An emergency stop button sits in a thin plastic roof at the nose of a robot. People hit it with the flat hand, so 250 N square to the roof must go into the frame, not the plastic.

Datum: front edge of the frame's upper deck, at its top face, on the centreline.
- Deck: M6 screws at 85 to each side, 20 behind the edge.
- Roof: its inside face is an arc of radius 1,067, centred 456 behind and 946 below the datum.
- Button: 118 ahead of the datum, square to the roof. Its nut under the roof is 27 across flats, 5 thick.
- Soft seals under the roof begin 65 to each side of the centreline, ahead of the deck.
- The roof slides in level from the nose with the button already fitted, and drops the last 6.

Dry interior. 300 a year.

The load sits 118 beyond the deck, so this is a cantilever that follows the roof. I use 4 mm steel, laser-cut, folded once and powder coated.

The foot is 194 wide and takes both deck screws. Ahead of the deck the plate narrows to 100, clear of the seals, and slopes down about 30° under the roof. It is flat while the roof is curved: the gap is 0.5 at the tip and about 1.8 at the button, so the plastic gives slightly before the steel takes over.

Round the button the plate is a fork. Its slot is 36 wide, clears the nut's corners and is open toward the nose, so the roof slides on with its button fitted.

The worst bending is at the deck's edge: about 31 N m on 100 × 4² / 6 = 267 mm³, or 116 MPa, half of yield.

The foot works harder. Its screws stand 35 outside the neck, so each side passes half of that moment on as twist: 15.5 N m on a strip 36 wide and 4 thick, or 15,500 / (0.31 × 36 × 4²) = about 87 MPa in shear. S235 yields at about 136 MPa in shear, so the foot is at nearly two thirds of yield, and holds.

CAD program (FreeCAD, mm):

```python
"""Front backing. The origin is on the ground at the robot's centre, and the nose points to -y: the brief's datum is at (0, -196, 498)."""

import math
import FreeCAD as App
import Part
from FreeCAD import Vector

LENGTH = 750
WALL = 3
ROOF_R, ROOF_Y, ROOF_TOP = 1070, 260, 622
STOP_Y = (-314, 265)
BACKING_W = 194
BACKING_NECK = 100
BACKING_T = 4
BACKING_FORK = 36
BACKING_GAP = 0.5
PLATE_T = 8
TUB_Y = 196
END_BOLTS = (-85, 85)
BOLT_IN = 20
FRAME_TOP = 490
THREADS = {3: (0.5, 3.4, 2), 4: (0.7, 4.5, 2.5), 5: (0.8, 5.5, 3), 6: (1, 6.6, 4), 8: (1.25, 9, 5), 10: (1.5, 11, 5)}
CLEAR = {d: sizes[1] for d, sizes in THREADS.items()}
TOWER_DECK_TOP = FRAME_TOP + PLATE_T
X, Z = Vector(1, 0, 0), Vector(0, 0, 1)


def on_roof(y):
    return Vector(0, y, ROOF_TOP - ROOF_R + math.sqrt(ROOF_R ** 2 - (y - ROOF_Y) ** 2))


END_HEADS = [Vector(x, BOLT_IN - TUB_Y, TOWER_DECK_TOP) for x in END_BOLTS]


def folded(points, thickness, radius, width):
    """A sheet with one bend, from the corners of its middle line."""
    start, bend, end = points
    a = X.cross(start - bend).normalize()
    b = X.cross(bend - end).normalize()
    half = thickness / 2
    miter = (a + b) * (half / (1 + a.dot(b)))
    outer, inner = bend + miter, bend - miter
    section = Part.makePolygon([
        start + a * half, outer, end + b * half,
        end - b * half, inner, start - a * half, start + a * half,
    ])
    section.translate(X * (-width / 2))
    sheet = Part.Face(section).extrude(X * width)
    for corner, r in ((inner, radius), (outer, radius + thickness)):
        edges = [e for e in sheet.Edges if e.CenterOfMass.distanceToPoint(corner) < 0.001]
        sheet = sheet.makeFillet(r, edges)
    return sheet


def bars(places, d, depth=12):
    """Round cutters that reach this deep to both sides of each place."""
    return [Part.makeCylinder(d / 2, 2 * depth, place - Z * depth) for place in places]


def under_roof(y):
    """The middle of a backing plate that lies just under the roof here."""
    return y, ROOF_TOP - ROOF_R + math.sqrt((ROOF_R - WALL - BACKING_GAP - BACKING_T / 2) ** 2 - (y - ROOF_Y) ** 2)


BACKING_FOOT = TOWER_DECK_TOP + BACKING_T / 2
FRONT_BACKING = [(-160, BACKING_FOOT), (-224, BACKING_FOOT), under_roof(STOP_Y[0] - 20)]


def fork(path, stop_y):
    """The cutter for the open slot in the backing's last leg."""
    bend, tip = path[-2:]
    along = (bend - tip).normalize()
    stop = (on_roof(stop_y) - tip).dot(along)
    r = BACKING_FORK / 2
    low = stop - 2 * BACKING_FORK
    left, right = Vector(-r, stop, -BACKING_T), Vector(r, stop, -BACKING_T)
    sides = Part.makePolygon([left, Vector(-r, low, -BACKING_T), Vector(r, low, -BACKING_T), right])
    arc = Part.Arc(right, Vector(0, stop + r, -BACKING_T), left).toShape()
    slot = Part.Face(Part.Wire(sides.Edges + [arc])).extrude(Z * (2 * BACKING_T))
    slope = math.degrees(math.atan2(along.z, along.y))
    return slot.transformed(App.Placement(tip, App.Rotation(X, slope)).toMatrix())


path = [Vector(0, y, z) for y, z in FRONT_BACKING]
stop_y = STOP_Y[0]

backing = folded(path, BACKING_T, BACKING_T, BACKING_W)
backing = backing.cut(fork(path, stop_y))
for x in (-BACKING_NECK / 2 - BACKING_W, BACKING_NECK / 2):
    shoulder = Vector(x, -TUB_Y - LENGTH, BACKING_FOOT - LENGTH / 2)
    backing = backing.cut(Part.makeBox(BACKING_W, LENGTH, LENGTH, shoulder))
for bar in bars(END_HEADS, CLEAR[6]):
    backing = backing.cut(bar)

result = backing.removeSplitter()
Part.show(result)
```
